- Closes the rear of an underwater thruster's dry motor barrel and lets its cable in.
- Datum: the barrel's rear end face; depths run inward, in mm.
- Barrel: 44 outside. Seal bore 39.2 to depth 6, thread M38 × 1 from 6 to 13, relief to 15.5.
- The motor's back lies at depth 15.5. Its cable socket, 14 × 7, stands out from there to depth 10.5.
- Cable gland: M10 × 1 stem 12 long, 16 across flats, sealing on the cap's outer face. Its nut is 5 thick and 16 across flats.
- Outside pressure 1.5 MPa, fresh and sea water.
- Crews open it with a hand spanner.
- 240 a year.

A screwed plug turned from acetal rod suits the barrel's thread and needs no coating in sea water. The water pushes it home with 1.5 × π/4 × 39.2² = 1,800 N, which the shoulder takes, so depth does not load the thread.

A 2 mm O-ring sits in a groove 36 mm across. In the 39.2 bore that leaves 1.6 mm, a squeeze of 20%.

The spigot is bored to 29 mm, because the motor's socket stands inside it and the cable needs room to bend. The floor is 6 mm thick: with the 5 mm nut that uses 11 of the stem's 12 mm. Bending in it is about 11 MPa, and roughly double at the hole, far below acetal's yield of 65. The gland's hole is a plain 10.2 mm.

Two flats, 41 across, take the spanner. They stop 1.5 mm short of the shoulder, which keeps its full seat.

The part in OpenSCAD (millimetres):

```openscad
// Thruster cap.

$fn = 96;

PORT_CLEAR = 10.2;
// a closure's O-ring, squeezed 20%
CORD = 2;
GROOVE_W = 2.7;
GROOVE_AT = 1.5;
LAND = 6;
SPIGOT = 13;
FLATS_FOOT = 1.5;  // a closure's spanner flats stop this short of its shoulder
BARREL_D = 44;
BARREL_THREAD = 38;
CAP_L = 14;
CAP_R = 6;
BARREL_FLATS = 41;  // across the cap's spanner flats
CAP_WALL = 6;

function seal_bore(thread) = thread + 1.2;

// A screwed closure's male half section, from its shoulder at z = 0 to its end: land, O-ring groove, relief, thread.
function spigot(thread) =
    let (
        land = (seal_bore(thread) - 0.1) / 2,
        root = (seal_bore(thread) - 1.6 * CORD) / 2,
        relief = (thread - 1.6) / 2,
        r = thread / 2,
        chamfer = 0.7
    )
    [
        [land, 0],
        [land, GROOVE_AT],
        [root, GROOVE_AT],
        [root, GROOVE_AT + GROOVE_W],
        [land, GROOVE_AT + GROOVE_W],
        [land, LAND - 0.4],
        [relief, LAND - 0.4],
        [relief, LAND + 1.6],
        [r, LAND + 1.6],
        [r, SPIGOT - chamfer],
        [r - chamfer, SPIGOT]
    ];

// The half section of the turned cap.
module section() {
    bore = (BARREL_THREAD - 9) / 2;
    chamfer = 0.5;
    steps = $fn / 4;

    polygon(concat(
        [[PORT_CLEAR / 2, -CAP_L]],
        // rounded outer edge
        [for (i = [0 : steps])
            let (a = -90 + 90 * i / steps)
            [BARREL_D / 2 - CAP_R + CAP_R * cos(a), -CAP_L + CAP_R + CAP_R * sin(a)]],
        [[BARREL_D / 2, 0]],
        spigot(BARREL_THREAD),
        [
            [bore + chamfer, SPIGOT],
            [bore, SPIGOT - chamfer],
            [bore, CAP_WALL - CAP_L],
            [PORT_CLEAR / 2, CAP_WALL - CAP_L]
        ]
    ));
}

difference() {
    rotate_extrude() section();

    // a spanner flat on each side
    for (a = [0, 180])
        rotate([0, 0, a])
            translate([-BARREL_D / 2, BARREL_FLATS / 2, -FLATS_FOOT - CAP_L])
                cube([BARREL_D, BARREL_FLATS, CAP_L]);
}
```
